Rain and hose jets must not get past the joint between a cabinet door and the air conditioner bolted to its inner face. The target is IP55. Design the seal for that joint.

All positions are from the centre of the door's cut-out, which is 454 x 754 mm.

- The door has 20 mm of flat land round the cut-out.
- The unit's flange is 484 x 784 mm outside, with corners chamfered by 4 mm.
- M6 bolts pass through 8 mm holes in the flange: at x ±234, with z 0, ±105, ±220 and ±316; and at z ±384, with x 0, ±105 and ±210.
- The installer tightens until flange and door are 2 mm apart. The bolts carry the unit's weight.
- The seal travels on the flange and must stay there while the unit is lifted into the door.
- It sees water and -40 to 55 °C for years.
- 4,000 units are built each year.

Both faces are flat but not machined, so the seal has to be soft. I choose self-adhesive closed-cell EPDM foam. It takes up no water, stands weather and cold, and sticks to the flange during lifting.

It is 3 mm thick. At the 2 mm gap it is squeezed by a third, which leaves some reserve where sheet and door aren't quite flat.

The frame is die-cut in one piece, since every butt joint would be a possible leak. Outside it follows the flange, 484 x 784 mm with 4 mm chamfers. Inside it follows the cut-out, so it doesn't hang into the opening. That makes it 15 mm wide.

The 24 bolts cross the seal, and water could creep along them through the flange's 8 mm holes. The foam's holes are therefore only 4 mm and close tightly round the M6 threads. Beside each bolt 4 mm of foam remains toward the cut-out and 5 mm toward the outer edge.

The part in build123d (millimetres):

```python
"""Flange gasket. Its origin is the centre of the cut-out, on the flange's face; the brief's z is y here, and z points to the door."""

from build123d import *

WIDTH, HEIGHT, DEPTH = 450, 750, 200  # over all that passes the door's cut-out, the rear panel's returns too
BOTTOM = 35  # the body's underside, on the floor of its packing cap
MID = BOTTOM + HEIGHT / 2
T_HEAVY = 1.2
FRONT = -DEPTH / 2
REAR = DEPTH / 2
FLANGE = 17
FLANGE_Y = -70
FLANGE_HOLE_OUT = 9
FLANGE_HOLE_Z = (-316, -220, -105, 0, 105, 220, 316)
FLANGE_HOLE_X = (-210, -105, 0, 105, 210)
FLANGE_CORNER, DOOR_GAP = 4, 2  # chamfer of the frame's corners; from the body to the door's cut-out of 454 x 754
FLANGE_GASKET_T, FLANGE_GASKET_HOLE = 3, 4  # the door bolts are tightened until it is 2 thick; its holes close round them
BOTH = (-1, 1)


def facing_front(x, z, y=FRONT):
    return Plane((x, y, z), x_dir=(1, 0, 0), z_dir=(0, -1, 0)).location


def facing_rear(x, z, y=REAR):
    return Plane((x, y, z), x_dir=(-1, 0, 0), z_dir=(0, 1, 0)).location


DOOR_BOLTS = ([facing_front(s * (WIDTH / 2 + FLANGE_HOLE_OUT), MID + z, FLANGE_Y) for s in BOTH for z in FLANGE_HOLE_Z]
              + [facing_front(x, MID + s * (HEIGHT / 2 + FLANGE_HOLE_OUT), FLANGE_Y) for s in BOTH for x in FLANGE_HOLE_X])
FLANGE_GASKET = facing_rear(0, MID, FLANGE_Y + T_HEAVY)


def pierce(origin, places, d, reach=4):
    """Holes at places of the product, in the piece whose origin is given."""
    with Locations(*[origin.inverse() * place for place in places]):
        Cylinder(d / 2, 2 * reach, mode=Mode.SUBTRACT)


with BuildPart() as gasket:
    with BuildSketch() as frame:
        Rectangle(WIDTH + 2 * FLANGE, HEIGHT + 2 * FLANGE)
        chamfer(frame.vertices(), FLANGE_CORNER)
        Rectangle(WIDTH + 2 * DOOR_GAP, HEIGHT + 2 * DOOR_GAP, mode=Mode.SUBTRACT)
    extrude(amount=FLANGE_GASKET_T)
    pierce(FLANGE_GASKET, DOOR_BOLTS, FLANGE_GASKET_HOLE, 6)

result = gasket.part
```
